The wrist of a child's prosthetic arm is locked by a sprung steel bolt. The child frees it with a finger of the other hand, and needs something to push on. 100 are needed a year.

Distances run from the wrist's axis, and back from the hand's rear face:

- The bolt's post is 3 mm long and 2 mm thick. It comes out of a flat face that lies 13 mm off the axis, and ends at 16 mm.
- The post's middle is 10 mm back when locked, and is drawn 4.5 mm further back.
- The forearm's shoulder rises 20.7 mm back, and must not be touched.
- The pull is about 3 N, along the arm.
- The post can only be reached from outside, once the bolt is in place.
- Sweat and bare skin touch it.

A finger pushes this sideways with only 3 N, so printed ABS is strong enough. I make it a plain round knob, 9 mm across and 4.4 mm high, with a 1 mm radius round the top for the skin.

Its foot has a pocket of 3.2 x 2.2 mm, 2.8 mm deep, which leaves 0.1 mm for glue all round the post. With the post at the bottom of the pocket, the foot stands 0.2 mm off the flat face and slides without rubbing. Above the pocket 1.6 mm of plastic remain.

Drawn fully back, the knob's edge is 19 mm behind the hand, so 1.7 mm stay free before the shoulder. It prints standing on its foot, and the pocket's small roof bridges without support.

CAD program (build123d, mm):

```python
"""Wrist button. Its foot's middle is the origin, 13.2 mm off the wrist's axis; X runs along the arm, Z away from that axis."""

from build123d import *

UP = (Align.CENTER, Align.CENTER, Align.MIN)
GLUE_GAP = 0.1
PLAY = 0.2  # between printed pieces that slide together
BOLT_T = 2
BOLT_POST = (3, 16)
BUTTON_D = 9
BUTTON_H = 4.4
BUTTON_EDGE = 1
NECK_D = 26
BUTTON_Z = NECK_D / 2 + PLAY

with BuildPart() as button:
    Cylinder(BUTTON_D / 2, BUTTON_H, align=UP)
    fillet(button.edges().sort_by(Axis.Z)[-1], BUTTON_EDGE)
    Box(BOLT_POST[0] + 2 * GLUE_GAP, BOLT_T + 2 * GLUE_GAP, BOLT_POST[1] - BUTTON_Z, align=UP, mode=Mode.SUBTRACT)

result = button.part
```
